Frame of a hot-swap server power supply. It carries all other pieces. 200,000 a year.

Datum: x forward from the rear end of the walls, y from mid-width (left positive), z from the underside; mm. The rear face is at x −11.2.

- Bay: section 54.5 × 40.8, sides flush; keying notch beyond x 227.3, y 8.3, z 32. A stop at x 0 catches the bay's top edge.
- Board: underside z 5; a tab enters the right wall at x 230.1–237.3; screws at (18.5, −20.3), (18.5, 17.5), (86.3, 21.3), (115.3, −20.3), (160, −20.3), (236, 20.3).
- Earth screw: (9, −7).
- Inlet: opening 20 × 27.5 at y 3, z 21, rear face.
- Fan: 40 square, 28 long, centred (136.8, −5.9, 20.4), hung between two rubber isolators that stand on the floor; it touches no steel.
- Latch spring: riveted to the left wall at x 58.5 and 69.5, z 23; leaves through the rear face at y 20.4. Its catch comes through the left wall at x 3.7–12, z 11.5, and stands 2.2 proud.
- Cover screws: x 117.3, 156.3, 212.5, z 35.8, both sides; one more from above at (7, −17.2).
- Handle: rear face, y −13.5; 70 N pull.
- Air: 3 L/s out at the rear.

One blank of 0.76 mm galvanised DX51D from a progressive die gives the floor, both walls and the nose, so the handle's pull passes into the floor without a joint. The nose's top stands at 41.8 mm and steps down to pass under the cover; that step is the stop.

The fan is taller than the 39.3 mm between two sheets, so the floor has a 29 × 38 mm window that its flat side sinks into.

The left wall has a seat pressed 1.9 mm inward for the latch, which keeps the rivet heads below the wall's face. The cover screws are countersunk for the same reason.

Plain round holes in the floor take clinched standoffs, since 0.76 mm alone holds only one and a half turns of M3.

Slots in the nose's top, sides and face pass the air. Without the row round the top bend they open about 455 mm², so 3 L/s leaves at 6.6 m/s.

The model, in FreeCAD:

```python
"""Base."""

import FreeCAD as App
import Part
from FreeCAD import Vector
from math import atan2, cos, degrees, radians, tan

LENGTH, WIDTH, HEIGHT = 243, 54.5, 40.8
T, R = 0.76, 0.8  # sheet, inner bend radius
BEND = R + T
OUTER = WIDTH / 2
INNER = OUTER - T
CEILING = HEIGHT - T
WALL_TOP, WALL_END = 39.4, 242.2
COVER_X = 1.8  # the cover's rear edge
FLANGE_X = {-1: 13, 1: 6}  # where the cover's flanges begin, by side
RELIEF = 1
KEY_X = 227.3
KEY_Z = 32
SCREW_X, SCREW_Z = (117.3, 156.3, 212.5), 35.8
TOP_SCREW = (7, -17.2)
M3, CLEAR, SINK_D, SINK_HOLE, COLLAR = 3, 3.2, 5.4, 4.3, 0.9  # thread, clearance hole, countersink, and a drawn collar that gives three turns
CORNER_TAB_X, CORNER_TAB_Y, CORNER_TAB_Z = LENGTH + 0.3, -23.8, (16, 20)
SIDE_HOLES = [(67 + 5 * i, z) for i in range(6) for z in (12, 20)] + [(6, 5.6), (6, 23)]
SIDE_HOLE = 1.6
SIDE_SLOTS, SIDE_SLOT = [(11, 14.3), (11, 27.7)], (1.4, 3.2)
BOARD_SLOT = (229.8, 237.6, 4.6, 7)  # takes a tab of the board
FOOT_CUTS = [(206.6, 226.5, 1.8), (229, 238, 3)]  # through the near bend: from, to, height
FOOT_CUT_Y = -24.5
FAR_HOLE, FAR_HOLE_D = (237.6, 20.8), 4
NOSE_X, NOSE_TOP = -11.2, 41.8
NOSE_Y = (-18.3, OUTER - BEND)
NOSE_CORNER = (-4.7, -24.5)  # where the slanted side has reached the full width
STEP_X, STEP = COVER_X - 0.6, NOSE_TOP - CEILING  # the step down under the cover, the stop against the server
TONGUE_X, TONGUE_END, TONGUE_Y = 5, 12, -11.5
CHEEK_Z, CHEEK_END, CHEEK_ANGLE = (2.6, 39.2), -0.6, 60
VENT, VENT_Y, VENT_PITCH, VENT_COUNT = (2.4, 4), -20.2, 5.3, 9
VENT_X = (-3.2, -6.8)
BROW_VENT = (-9.2, 39)  # a third row runs round the top bend, between this x and this z
CHEEK_VENT, CHEEK_VENT_X, CHEEK_VENT_Z = (2.4, 4.4), (-6.8, -3.2), [6.4 + 5.8 * i for i in range(6)]
FACE_VENT = 4.4
FACE_VENTS = [(-13.5, 28.2), (20.5, 5.6)]
FAN = 40
FAN_L = 28
FAN_X = 136.8
FAN_Y = -5.9
FLOOR_WINDOW = (FAN_L + 1, FAN - 2)  # under the fan
LEAF_T = 0.91
LEAF_W = 18
LATCH_Z = 23
SEAT = (17, 9)
SEAT_H = 1.9
RIVET_X = (58.5, 69.5)
RIVET_HOLE = 2.1
CATCH_Z = -LEAF_W / 2 - 2.5  # an ear on the leaf's lower edge, 2.2 proud of the wall
RAMP = [(3.7, 0), (3.7, 4.6), (5, 4.6), (12, 2.1), (12, 0)]  # x and height: a square face, and a ramp that begins under the wall's face
CATCH_WINDOW = (RAMP[0][0] - 0.7, RAMP[-1][0] + 0.7, LATCH_Z + CATCH_Z - 1.6, LATCH_Z + CATCH_Z + 1.6)
TAB_Y = 20.4
LEAF_SLOT_Y = (14.8, TAB_Y + LEAF_T / 2)  # the leaf rests on the slot's outer edge
LEAF_SLOT_Z = (LATCH_Z + CATCH_Z - 1.2, LATCH_Z + LEAF_W / 2 + 0.7)
HANDLE_Y = -13.5
HANDLE_Z = (3, 39.5)
FOOT_H = 7.5
LED_Z = 16.5
HANDLE_SCREW_Z = HANDLE_Z[1] - FOOT_H / 2
HOOK_W = 5
HOOK_Z = (5.5, 10)
HOOK_LIP = 2.5
HOOK_SLOT = (HANDLE_Y - HOOK_W / 2 - 0.25, HANDLE_Y + HOOK_W / 2 + 0.25, HOOK_Z[0] - 0.25, HOOK_Z[1] + HOOK_LIP + 0.25)
LED_SLOT = (HANDLE_Y - 2.4, HANDLE_Y + 2.4, LED_Z - 2.2, LED_Z + 2.2 + HOOK_LIP)  # passes the lamp and its plug
INLET_Y, INLET_Z, INLET_CUT = 3, 21, (20, 27.5)  # IEC 60320 C14, on its side
POSTS, POST_D = [(18.5, -20.3), (18.5, 17.5), (86.3, 21.3), (115.3, -20.3), (160, -20.3), (236, 20.3)], 4.2
EARTH_POST = (9, -7)
EARTH_POST_D = 5.4
M = T / 2
CHANNEL = [(M - OUTER, HEIGHT), (M - OUTER, M), (OUTER - M, M), (OUTER - M, HEIGHT)]
NOSE = [(0, M), (NOSE_X + M, M), (NOSE_X + M, NOSE_TOP - M), (STEP_X - STEP, NOSE_TOP - M), (STEP_X, CEILING - M), (TONGUE_END, CEILING - M)]
CHEEK_Y = NOSE_Y[0] - (R + M) * tan(radians(CHEEK_ANGLE / 2))
CHEEKS = [(CHEEK_END, CHEEK_Y - (CHEEK_END - NOSE_X - M) / tan(radians(CHEEK_ANGLE))), (NOSE_X + M, CHEEK_Y), (NOSE_X + M, OUTER - M), (CHEEK_END, OUTER - M)]
CORNER_TAB = [(WALL_END, M - OUTER), (CORNER_TAB_X + M, M - OUTER), (CORNER_TAB_X + M, CORNER_TAB_Y)]
X, Y, Z = Vector(1, 0, 0), Vector(0, 1, 0), Vector(0, 0, 1)


def bent(points):
    """The section of a sheet that is bent along this middle line."""
    radius = R + M
    strokes = []
    for run in (points, points[::-1]):  # up the left side, and back down the other
        path = [Vector(*point) for point in run]
        ways = [(end - start).normalize() for start, end in zip(path, path[1:])]
        left = [Z.cross(way) * M for way in ways]
        strokes.append([path[0] + left[0]])
        for corner, way, after in zip(path[1:], ways, ways[1:]):
            half = way.getAngle(after) / 2
            inward = (after - way).normalize()
            centre = corner + inward * (radius / cos(half))
            reach = radius * tan(half)
            scale = (R if way.cross(after).z > 0 else BEND) / radius
            arc = (corner - way * reach, centre - inward * radius, corner + after * reach)
            strokes.append([centre + (point - centre) * scale for point in arc])
        strokes.append([path[-1] + left[-1]])
    edges = []
    last = strokes[-1][-1]
    for stroke in strokes:
        edges.append(Part.LineSegment(last, stroke[0]).toShape())
        if len(stroke) > 1:
            edges.append(Part.Arc(*stroke).toShape())
        last = stroke[-1]
    return Part.Face(Part.Wire(edges))


def span(x0, x1, y0, y1, z0, z1):
    """A box by its edges."""
    return Part.makeBox(x1 - x0, y1 - y0, z1 - z0, Vector(x0, y0, z0))


def upright_slot(x, y, z, width, length, depth):
    """A slot with round ends, cut along y."""
    r, h = width / 2, (length - width) / 2
    top = Part.Arc(Vector(x + r, y, z + h), Vector(x, y, z + h + r), Vector(x - r, y, z + h))
    bottom = Part.Arc(Vector(x - r, y, z - h), Vector(x, y, z - h - r), Vector(x + r, y, z - h))
    near = Part.LineSegment(Vector(x - r, y, z + h), Vector(x - r, y, z - h))
    far = Part.LineSegment(Vector(x + r, y, z - h), Vector(x + r, y, z + h))
    wire = Part.Wire([edge.toShape() for edge in (top, near, bottom, far)])
    return Part.Face(wire).extrude(Vector(0, depth, 0))


def nose_vents():
    """Two rows, less the corner that the slanted side takes."""
    return [(x, VENT_Y + VENT_PITCH * i) for row, x in enumerate(VENT_X) for i in range(row, VENT_COUNT)]


nose = bent(NOSE).extrude(Z * WIDTH).rotated(Vector(), X, 90).translated(Vector(0, OUTER, 0))
outline = [(NOSE_X, NOSE_Y[0]), (NOSE_X + BEND, NOSE_Y[0]), NOSE_CORNER, (TONGUE_END, NOSE_CORNER[1]), (TONGUE_END, TONGUE_Y),
           (TONGUE_X, TONGUE_Y), (TONGUE_X, NOSE_Y[1]), (NOSE_X, NOSE_Y[1]), (NOSE_X, NOSE_Y[0])]
nose = nose.common(Part.Face(Part.makePolygon([Vector(x, y, 0) for x, y in outline])).extrude(Z * NOSE_TOP))
nose = nose.cut([
    Part.makeBox(VENT[0], VENT[1], T, Vector(x - VENT[0] / 2, y - VENT[1] / 2, NOSE_TOP - T))
    for x, y in nose_vents()
])
nose = nose.cut([
    Part.makeBox(4, VENT[1], 4, Vector(BROW_VENT[0] - 4, VENT_Y + VENT_PITCH * i - VENT[1] / 2, BROW_VENT[1]))
    for i in range(1, VENT_COUNT)
])
nose = nose.fuse(bent(CHEEKS).extrude(Z * (CHEEK_Z[1] - CHEEK_Z[0])).translated(Z * CHEEK_Z[0]))
for corner, end in ((CHEEKS[1], CHEEKS[0]), (CHEEKS[2], CHEEKS[3])):
    way = (Vector(*end) - Vector(*corner)).normalize()
    vent = Part.makeBox(CHEEK_VENT[0], 2 * T, CHEEK_VENT[1], Vector(-CHEEK_VENT[0] / 2, -T, -CHEEK_VENT[1] / 2))
    vent = vent.rotated(Vector(), Z, degrees(atan2(way.y, way.x)))
    nose = nose.cut([
        vent.translated(Vector(x, corner[1] + (x - corner[0]) * way.y / way.x, z))
        for x in CHEEK_VENT_X for z in CHEEK_VENT_Z
    ])
openings = [Part.makeBox(T, INLET_CUT[0], INLET_CUT[1], Vector(NOSE_X, INLET_Y - INLET_CUT[0] / 2, INLET_Z - INLET_CUT[1] / 2))]
openings += [Part.makeBox(T, FACE_VENT, FACE_VENT, Vector(NOSE_X, y - FACE_VENT / 2, z - FACE_VENT / 2)) for y, z in FACE_VENTS]
openings.append(Part.makeCylinder(CLEAR / 2, T, Vector(NOSE_X, HANDLE_Y, HANDLE_SCREW_Z), X))
openings += [span(NOSE_X, NOSE_X + T, *edges) for edges in ((*LEAF_SLOT_Y, *LEAF_SLOT_Z), HOOK_SLOT, LED_SLOT)]
nose = nose.cut(openings)
collar = Vector(*TOP_SCREW, CEILING - T - COLLAR)
nose = nose.fuse(Part.makeCylinder((M3 + T) / 2, COLLAR, collar))
nose = nose.cut(Part.makeCylinder(M3 / 2, COLLAR + T, collar))

base = bent(CHANNEL).extrude(Z * WALL_END).rotated(Vector(), Vector(1, 1, 1), 120)
for side in (-1, 1):
    base = base.cut(span(FLANGE_X[side] - RELIEF, LENGTH, *sorted((0, side * OUTER)), WALL_TOP, HEIGHT))
base = base.fuse(bent(CORNER_TAB).extrude(Z * (CORNER_TAB_Z[1] - CORNER_TAB_Z[0])).translated(Z * CORNER_TAB_Z[0]))

depth = FOOT_CUT_Y + OUTER
openings = [Part.makeCylinder(SIDE_HOLE / 2, depth, Vector(x, -OUTER, z), Y) for x, z in SIDE_HOLES]
openings += [upright_slot(x, -OUTER, z, *SIDE_SLOT, depth) for x, z in SIDE_SLOTS]
openings += [
    span(x0, x1, -OUTER, FOOT_CUT_Y, z0, z1)
    for x0, x1, z0, z1 in (BOARD_SLOT, *[(x0, x1, 0, z) for x0, x1, z in FOOT_CUTS])
]
base = base.cut(openings)

openings = [Part.makeCylinder(FAR_HOLE_D / 2, T, Vector(FAR_HOLE[0], INNER, FAR_HOLE[1]), Y)]
openings += [
    span(x0, x1, INNER, OUTER, z0, z1)
    for x0, x1, z0, z1 in ((KEY_X, LENGTH, KEY_Z, HEIGHT), CATCH_WINDOW)
]
base = base.cut(openings)

# the latch's seat, which also sinks the rivet heads
seat_r = 2
seat_x, seat_z = SEAT[0] / 2, SEAT[1] / 2
flat_x, flat_z = seat_x - seat_r, seat_z - seat_r
long = Part.makeWedge(-seat_x, 0, -flat_z, -flat_z, -seat_x - SEAT_H, seat_x, SEAT_H, flat_z, flat_z, seat_x + SEAT_H)
wide = Part.makeWedge(-flat_x, 0, -seat_z, -seat_z - SEAT_H, -flat_x, flat_x, SEAT_H, seat_z, seat_z + SEAT_H, flat_x)
quarter = Part.makeCone(seat_r, seat_r + SEAT_H, SEAT_H, Vector(), Z, 90).rotated(Vector(), X, -90)
corners = [
    quarter.rotated(Vector(), Y, 90 * i).translated(Vector(x, 0, z))
    for i, (x, z) in enumerate([(flat_x, -flat_z), (-flat_x, -flat_z), (-flat_x, flat_z), (flat_x, flat_z)])
]
seat = long.multiFuse([wide, *corners]).removeSplitter()
seat = seat.translated(Vector(sum(RIVET_X) / 2, INNER - SEAT_H, LATCH_Z))
base = base.fuse(seat).cut(seat.translated(Vector(0, T, 0)))
base = base.cut([Part.makeCylinder(RIVET_HOLE / 2, SEAT_H + T, Vector(x, OUTER, LATCH_Z), -Y) for x in RIVET_X])
for side in (-1, 1):
    for x in SCREW_X:
        spot, inward = Vector(x, side * OUTER, SCREW_Z), Vector(0, -side, 0)
        base = base.cut(Part.makeCylinder(SINK_HOLE / 2, T, spot, inward))
        base = base.cut(Part.makeCone(SINK_D / 2, 0, SINK_D / 2, spot, inward))
base = base.cut(Part.makeBox(*FLOOR_WINDOW, T, Vector(FAN_X - FLOOR_WINDOW[0] / 2, FAN_Y - FLOOR_WINDOW[1] / 2, 0)))
base = base.cut([Part.makeCylinder(POST_D / 2, T, Vector(x, y, 0)) for x, y in POSTS])
base = base.cut(Part.makeCylinder(EARTH_POST_D / 2, T, Vector(*EARTH_POST, 0)))

result = base.fuse(nose).removeSplitter()
Part.show(result)
```
